This plate closes the top of a damper actuator, holds its upper output bearing and takes the anti-rotation strap. The output axis is x = y = 0, and x runs to the tail.

- Bearing bush: 43.8 mm, at the origin.
- Three posts with 8 mm necks, riveted over the plate: (27, ±40) and (162, 0).
- Rims of the plastic cover stand through it: 17.3 mm round at (131, 0), and 30.3 x 18.1 mm slots along x at (123.7, ±28).
- A soft cap needs a 15 mm opening at (-14.3, 28.2) and room for a 3 mm blade to prise it out.
- A travel stop, held by an M4 screw at 28 mm radius, is set every 5° from -109.5° to -49.5°. It spans ±10° and takes 28 Nm. Its four teeth reach 1.3 mm into the plate and can be shaped to suit.
- Strap: its pin fits a 5 mm slot at x = 172 and pushes with up to 355 N.
- Room: x from -31 to 183, y within ±48, except where the cable block stands higher than the plate: x from 145 to 170, y from 17 to 43.
- 60,000 a year, in damp air.

Nearly every feature is a hole or an edge in one plane, so this is a stamping in 1.5 mm galvanised DX51D, which needs no later coating.

The travel stop decides the difficult part. An arc slot from 25.8 to 30.6 mm radius passes the M4 screw, and its outer edge has 16 notches, 1.4 mm deep, every 5°. At about 31.3 mm radius, 28 Nm is 895 N. Shared by four teeth that each bear on 1.3 x 1.3 mm, that is 132 MPa of pressure, so the setting doesn't depend on the screw's friction. Shallow lines coined outside the slot repeat the 5° pitch.

Each end of the slot runs from 25.8 mm radius to the floor of the last notch by way of that notch's mouth corner, at 30.6 mm radius and -118.8° or -40.2°. A straight run to the floor would leave up to 0.3 mm of steel where the outer tooth goes, and the stop wouldn't seat at -109.5° or at -49.5°.

The tail narrows to a 26 mm tab with an open 5 mm slot. The strap's 355 N on 5 x 1.5 mm is 47 MPa.

The bush hole is 44 mm and the post holes 8.1 mm. The windows leave 0.15 mm round the cover's rims. A 3 mm round notch on the edge of the cap's opening lets the blade in.

The model, in build123d:

```python
"""Face plate. Its outer face is at z = 65.5, measured from the lower end of the damper's shaft."""

import functools
import math
from collections import namedtuple
from build123d import *

Gear = namedtuple("Gear", "module teeth shift")


def polar(radius, angle, about=(0, 0)):
    return (about[0] + radius * math.cos(math.radians(angle)), about[1] + radius * math.sin(math.radians(angle)))


def centres(wheel, pinion):
    return wheel.module * (wheel.teeth + pinion.teeth) / 2


TRAVEL = 95
PLATE_T = 1.5
Z_FACE = 65.5
Z_ROOF_TOP = Z_FACE - PLATE_T
FLANK_X = 16.3
FLANK_R = 20
PLATE_NOSE_X, PLATE_NOSE_CORNER, EAR_X, EAR_Y = -29.2, (-25, 39), 32.5, 46
FACE_STEP_X, FACE_Y, FACE_END_X = 36, 40, 142
BASE_END_X = 153
TAB_Y, TAB_CORNER_X, TAB_END_X = 13, 177, 181.7
SLOT_X, SLOT_W, PLATE_R = 172, 5, 3
WINDOW_X, WINDOW_Y, WINDOW_L, WINDOW_W = 123.7, 28, 30.6, 18.4
CRANK_WINDOW_D, DIAL_WINDOW_D = 17.6, 15
PRY_W, PRY_ANGLE = 3, 100  # a notch for a blade beside the soft cap
HOLLOW_POSTS = [(27, 40), (27, -40), (162, 0)]
HOLLOW_NECK_D = 8
RIVET_PLAY = 0.1
HUB_AT, CRANK_AT = (0, 0), (131, 0)
HUB_BUSH_D = 44
SLEEVE_GEAR, DIAL_GEAR = Gear(0.8, 51, 0.5), Gear(0.8, 28, -0.5)
DIAL_ANGLE = 117
DIAL_AT = polar(centres(SLEEVE_GEAR, DIAL_GEAR), DIAL_ANGLE)
CLAMP_CORNER_ANGLE = 52
LIMITER_HALF = 10
LIMITER_TURN = -TRAVEL / 2 - CLAMP_CORNER_ANGLE - LIMITER_HALF
ARC_SLOT_R, LIMITER_RANGE = (25.8, 30.6), 60
ARC_TOOTH, ARC_PITCH, NOTCH_HALF = 1.4, 5, (1.8, 0.9)
SERRATION_R, SERRATION_W, SERRATION_DEPTH = (32.6, 35.2), 0.4, 0.2
FACE_HOLES = [([HUB_AT], HUB_BUSH_D), (HOLLOW_POSTS, HOLLOW_NECK_D + RIVET_PLAY), ([CRANK_AT], CRANK_WINDOW_D), ([DIAL_AT], DIAL_WINDOW_D)]


def level(z):
    return Plane.XY.offset(z)


def corners(sketch, *points):
    """The sketch's corners at these points and at their mirror images."""
    return [v for v in sketch.vertices() if any(math.dist((v.X, abs(v.Y)), (x, abs(y))) < 0.01 for x, y in points)]


def both_sides(*points):
    return [*points, *[(x, -y) for x, y in reversed(points)]]


@functools.cache
def plate_outline(face, grown=0):
    """The plate's outline: nose, ears and the tab that takes the anti-rotation strap. Without face it gives the actuator's lower plate, which isn't built here."""
    y, end = (FACE_Y, FACE_END_X) if face else (EAR_Y, BASE_END_X)
    ear = [(EAR_X, EAR_Y), (FACE_STEP_X, y)] if face else []
    tail = [(end, y), (end, TAB_Y), (TAB_CORNER_X, TAB_Y)]
    points = [PLATE_NOSE_CORNER, (FLANK_X, EAR_Y), *ear, *tail]
    with BuildSketch() as plate:
        with BuildLine():
            upper, lower = Polyline(*points), Polyline(*[(px, -py) for px, py in points])
            ThreePointArc(upper @ 0, (PLATE_NOSE_X, 0), lower @ 0)
            ThreePointArc(upper @ 1, (TAB_END_X, 0), lower @ 1)
        make_face()
        fillet(corners(plate, PLATE_NOSE_CORNER, *tail[:2]), PLATE_R)
        fillet(corners(plate, *ear, tail[2]), PLATE_R / 2)
        fillet(corners(plate, points[1]), FLANK_R)
        if grown:
            offset(amount=grown)
    return plate.sketch


def tail_slot():
    with BuildSketch() as slot:
        SlotCenterPoint((TAB_END_X, 0), (SLOT_X, 0), SLOT_W)
    return slot.sketch


def notched_edge(start, count, play=0):
    """Corners of so many notches in the slot's outer edge, or of the teeth that fit them."""
    mouth, floor = NOTCH_HALF
    outer, slack = ARC_SLOT_R[1] - play, math.degrees(play / 2 / ARC_SLOT_R[1])
    notch = [(outer, slack - mouth), (outer + ARC_TOOTH, slack - floor), (outer + ARC_TOOTH, floor - slack), (outer, mouth - slack)]
    return [polar(radius, start + (k + 0.5) * ARC_PITCH + angle) for k in range(count) for radius, angle in notch]


def arc_slot():
    """The limiter's slot; the notches in its outer edge hold the setting."""
    start, count = LIMITER_TURN - LIMITER_HALF, (LIMITER_RANGE + 2 * LIMITER_HALF) // ARC_PITCH
    with BuildSketch() as slot:
        with BuildLine():
            edge = CenterArc((0, 0), ARC_SLOT_R[0], start, count * ARC_PITCH)
            Polyline(edge @ 0, *notched_edge(start, count), edge @ 1)
        make_face()
    return slot.sketch


def radial_marks(radii, width, angles):
    with BuildSketch() as marks:
        for angle in angles:
            with Locations(polar(sum(radii) / 2, angle)):
                Rectangle(radii[1] - radii[0], width, rotation=angle)
    return marks.sketch


def serration_angles():
    return [LIMITER_TURN + angle for angle in range(-LIMITER_HALF, LIMITER_RANGE + LIMITER_HALF + 1, ARC_PITCH)]


with BuildPart() as plate:
    with BuildSketch(level(Z_ROOF_TOP)):
        add(plate_outline(face=True))
        add([tail_slot(), arc_slot()], mode=Mode.SUBTRACT)
        for places, diameter in FACE_HOLES:
            with Locations(*places):
                Circle(diameter / 2, mode=Mode.SUBTRACT)
        with Locations(*both_sides((WINDOW_X, WINDOW_Y))):
            SlotOverall(WINDOW_L, WINDOW_W, mode=Mode.SUBTRACT)
        with Locations(polar(DIAL_WINDOW_D / 2, PRY_ANGLE, DIAL_AT)):
            Circle(PRY_W / 2, mode=Mode.SUBTRACT)
    extrude(amount=PLATE_T)
    with BuildSketch(level(Z_FACE)):
        add(radial_marks(SERRATION_R, SERRATION_W, serration_angles()))
    extrude(amount=-SERRATION_DEPTH, mode=Mode.SUBTRACT)

result = plate.part
```
